Two driven wheels carry a 1.5 kg cleaning robot over hard floors, short rugs and 12 mm door sills. This part gives them grip.

1. It goes on an ABS hub 44 mm in diameter and 16 mm wide, with a raised bead 0.9 mm high round the middle.
2. The axle runs 29 mm above the floor.
3. The wheel turns in an arch 63.5 mm in diameter, and grit caught in it must pass.
4. Drive torque is up to 0.25 N·m, in both directions; the wheel carries up to 7.5 N.
5. It must not creep round or off the hub, or mark floors.
6. 120,000 a year.

Grip and a lasting hold on ABS both speak for a thermoplastic elastomer moulded straight onto the hub. The hub goes into the mould as an insert, and the bead keys the tyre against sideways creep. The torque asks little of the bond: 0.25 N·m at 22 mm radius is 11 N over 2,200 mm².

The outside is 58 mm, as the axle height demands, which leaves 2.75 mm to the arch. Under the tread lie about 5 mm of rubber, 4.6 mm over the bead.

For sills I want edges, so the tread has two rows of 22 blocks, 1.5 mm high at the middle. The rows are staggered by half a pitch. A block spans 8.3 degrees at its tip near the middle and the gap 8.0, so one row lands before the other leaves and the wheel rolls without a rattle. The mould parts between the rows, and each row tapers outward by 1 degree.

CAD program (CadQuery, mm):

```python
"""Tyre."""

import math
import cadquery as cq

WHEEL_D, WHEEL_W, HUB_D, TREAD, BLOCKS = 58, 16, 44, 1.5, 22
PIVOT_Z = 26
MODULE = 0.5
LAST_MODULE = 0.6
PINION_Z, BIG_Z, SMALL_Z, LAST_Z, OUTPUT_Z = 12, 36, 12, 16, 31
STATIONS = [MODULE * ((PINION_Z + BIG_Z) + k * (SMALL_Z + BIG_Z)) / 2 for k in range(3)]
ARM = STATIONS[-1] + LAST_MODULE * (LAST_Z + OUTPUT_Z) / 2
ARM_RISE = math.asin((WHEEL_D / 2 - PIVOT_Z) / ARM)


def polar(radius, angle):
    return radius * math.cos(math.radians(angle)), radius * math.sin(math.radians(angle))


inner, outer = -1 - WHEEL_W, -1
middle, r, base = (inner + outer) / 2, HUB_D / 2, WHEEL_D / 2 - TREAD
half = 0.3 * 360 / BLOCKS
block = (
    cq.Workplane("XY", origin=(0, 0, middle))
    .moveTo(*polar(base - 1, -half))
    .lineTo(*polar(WHEEL_D / 2, -0.85 * half))
    .threePointArc(polar(WHEEL_D / 2, 0), polar(WHEEL_D / 2, 0.85 * half))
    .lineTo(*polar(base - 1, half))
    .close()
    .extrude(outer - middle, taper=1)
)

# The section is (radius, height); the seam lies toward -y.
tyre = (
    cq.Workplane(cq.Plane(origin=(0, 0, 0), xDir=(0, -1, 0), normal=(-1, 0, 0)))
    .polyline([
        (r, inner), (base - 0.5, inner), (base, middle), (base - 0.5, outer),
        (r, outer), (r + 0.15, middle + 1), (r + 0.9, middle), (r + 0.15, middle - 1),
    ])
    .close()
    .revolve(360, (0, 0, 0), (0, 1, 0))
)
for row, lug in enumerate((block.mirror("XY", (0, 0, middle)), block)):
    for k in range(BLOCKS):
        angle = (k + row / 2) * 360 / BLOCKS + math.degrees(ARM_RISE)
        tyre = tyre.union(lug.rotate((0, 0, 0), (0, 0, 1), angle))

result = tyre
```
